- This part holds the motor of a robot joint and clamps the fixed flange of its strain-wave gear.
- Datum: the rear face of that flange; plus is rearward. The flange is 3 mm thick, with a 108 mm bore and twelve holes on a 123 mm circle, the first at 15°. M5 threads lie in the part ahead of it. The gear's cup, 79.4 mm inside, runs forward from it and is open at both ends; a thin web from −3.4 to −2.6 joins it to the flange.
- Stator: 94 mm across, 36 mm long, starting at +3. Its rotor runs with a 0.5 mm air gap.
- Front shaft bearing: 40 × 52 × 7 mm, from −4.5 to +2.5, pushed rearward by a wave washer 1 mm high. A 40 × 47 × 4 mm seal ahead of it keeps grease out of the motor.
- The rear cover closes at +42. It has a 94 mm pilot and three M4 × 16 screws on a 102 mm circle, the first at 0°. Its rim is 7.5 mm thick under their heads.
- Three 2.4 mm phase wires leave sideways at 10°, 17° and 24°, and a thermistor lead at −15°, all at +36. Angles run counterclockwise as seen from behind, from the side where the joint's cables leave.
- The joint's bore is 134 mm.
- Gear reaction: 436 N m at peak. 120 needed a year.

With an air gap of 0.5 mm, stator and bearing must share one axis. I therefore let the stator bore, bearing seat and seal seat all open rearward, so that one chucking cuts them. The same 94.04 mm bore centres the rear cover, which brings the second bearing into line. The part is turned from 6061-T6, which also leads the stator's heat away.

The flange is 8 mm thick. An M5 × 20 then passes it and the gear's 3 mm and still has 9 mm of thread. Twelve such screws at about 7 kN hold 12 × 7,000 × 0.15 × 0.0615 = 775 N m by friction, against 436. A 107.96 mm step centres the housing in the gear's flange.

Ahead of it, a 76 mm boss reaches into the gear's cup, to 11 mm ahead of the datum, 1.7 mm clear all round. It holds bearing and seal in length that the gear takes up anyway.

The body is 110 mm across. Its 8 mm wall leaves 2 mm on each side of the M4 threads. An M4 × 16 goes 16 − 7.5 = 8.5 mm in. A full thread of 8.4 mm would end 0.1 mm short of its tip, and the screw could jam before it clamps the cover. The thread is therefore 9.9 mm deep, and its core hole runs 1.4 mm deeper still. Four 4.2 mm holes let the wires out through bushes.

The part in CadQuery (millimetres):

```python
"""Large motor housing. The brief's datum lies at z = 75; +z is rearward, and 0° is +x."""

import cadquery as cq

case = (8, 5, 25, 145)      # screws into the housing: count, thread, length, circle
cartridge = 134             # across the cartridge
roller = (80, 120, 16)      # crossed roller bearing: bore, outside, width
clamp = 6                   # thickness of the clamp ring
spline = (110, 81, 17)      # rigid ring of the gear: outside, pitch diameter, flange width
hub = 9                     # thickness of the hub's flange
cup = 34                    # rigid ring's face to the flexspline's flange
motor = (12, 5, 20, 123)    # screws through the flexspline's flange: count, thread, length, circle
stator = (94, 58, 36)       # outside, bore, length
body = 110                  # across the motor housing
ball = (40, 52, 7)          # rotor bearings: bore, outside, width
seat = (3, 4, 16, 102)      # screws of the brake seat: count, thread, length, circle
lip = 47                    # across the rotor's shaft seal
wire = 2.4                  # across a phase wire

FLEX_FLANGE = 3             # length along a joint
CARRIER_PILOT = 1.5         # height of the brake seat's boss that centres the board carrier
SLIP, SNUG = 0.04, 0.02     # play of a pilot or a bonded seat; of a bearing's outer ring or a wheel on its flat
LIP_SEAT = 4.3              # depth of the seat of a shaft seal that is 4 wide
THERMISTOR = -15
phases = (10, 17, 24)
THREADS = {4: (0.7, 4.5, 7), 5: (0.8, 5.5, 8.5)}

gap = case[1] + 1                       # room for screw heads before the clamp ring
race = gap + clamp                      # front of the crossed roller bearing
ring = race + roller[2] + 1 + hub       # face of the rigid ring
flex = ring + cup                       # front of the flexspline's flange
mount = flex + FLEX_FLANGE              # front of the motor housing's flange
coil = mount + 3                        # front of the stator
tail = coil + stator[2] + 3             # back of the motor housing
rest = tail + ball[2] + 2               # back of the brake seat
cavity = spline[0] + 3                  # bore round the gear
lug = round(0.38 * motor[2])            # thickness of the motor housing's flange
lap = mount - 5.5                       # floor of the front rotor bearing's pocket
land = rest - CARRIER_PILOT             # back of the brake seat's rim


def outline(*corners):
    """Half section of a turned piece, from corners (diameter, z) or (diameter, z, chamfer)."""
    spots, points = [cq.Vector(c[0] / 2, c[1]) for c in corners], []
    for k, (corner, spot) in enumerate(zip(corners, spots)):
        near = (spots[k - 1], spots[(k + 1) % len(spots)])
        points += [spot + (other - spot).normalized() * corner[2] for other in near] if len(corner) > 2 else [spot]
    return points


def turned(*corners):
    """The turned piece of this half section, about z."""
    return cq.Workplane("XZ").polyline(outline(*corners)).close().revolve(360, (0, 0, 0), (0, 1, 0))


def bolt_circle(screws, z, start=None):
    """Places of (count, thread, length, circle)."""
    count, circle = screws[0], screws[-1]
    start = 180 / count if start is None else start
    return cq.Workplane("XY", origin=(0, 0, z)).polarArray(circle / 2, start, 360, count)


def tapped(places, thread, engaged):
    """Blind tapped holes for screws that go in so far."""
    pitch = THREADS[thread][0]
    core, depth = round(thread - pitch + 0.01, 1), engaged + 2 * pitch
    drill = turned((0, 0), (thread, 0), (thread, -depth), (core, -depth), (core, -depth - 2 * pitch), (0, -depth - 2 * pitch - 0.3 * core))
    return places.eachpoint(lambda place: drill.val().moved(place), useLocalCoordinates=True)


bore, outside = ball[0], ball[1] + SNUG
front, step, nose, pilot = lap - 5.5, mount - 2, spline[1] - 5, cavity - 5 - SLIP
can = turned((bore + 2, front), (nose, front, 0.5), (nose, step), (pilot, step, 0.5), (pilot, mount), (cartridge - 0.6, mount, 0.3),
             (cartridge - 0.6, mount + lug, 0.3), (body, mount + lug), (body, tail, 0.3), (stator[0] + SLIP, tail, 0.5),
             (stator[0] + SLIP, coil), (stator[0] - 4, coil), (stator[0] - 4, mount + 2), (outside, mount + 2, 0.5), (outside, lap),
             (lip, lap, 0.3), (lip, lap - LIP_SEAT), (bore + 2, lap - LIP_SEAT))
can = can.cut(bolt_circle(motor, mount).circle(THREADS[motor[1]][1] / 2).extrude(lug))
can = can.cut(tapped(bolt_circle(seat, tail, 0), seat[1], seat[2] - land + tail))      # their heads lie on the rim

depth = (body - stator[0]) / 2 + 1
wire_hole = cq.Workplane("YZ", origin=(body / 2 - depth, 0, tail - 6)).circle((wire + 1.8) / 2).extrude(depth + 1)
for angle in (*phases, THERMISTOR):
    can = can.cut(wire_hole.rotate((0, 0, 0), (0, 0, 1), angle))

result = can
```
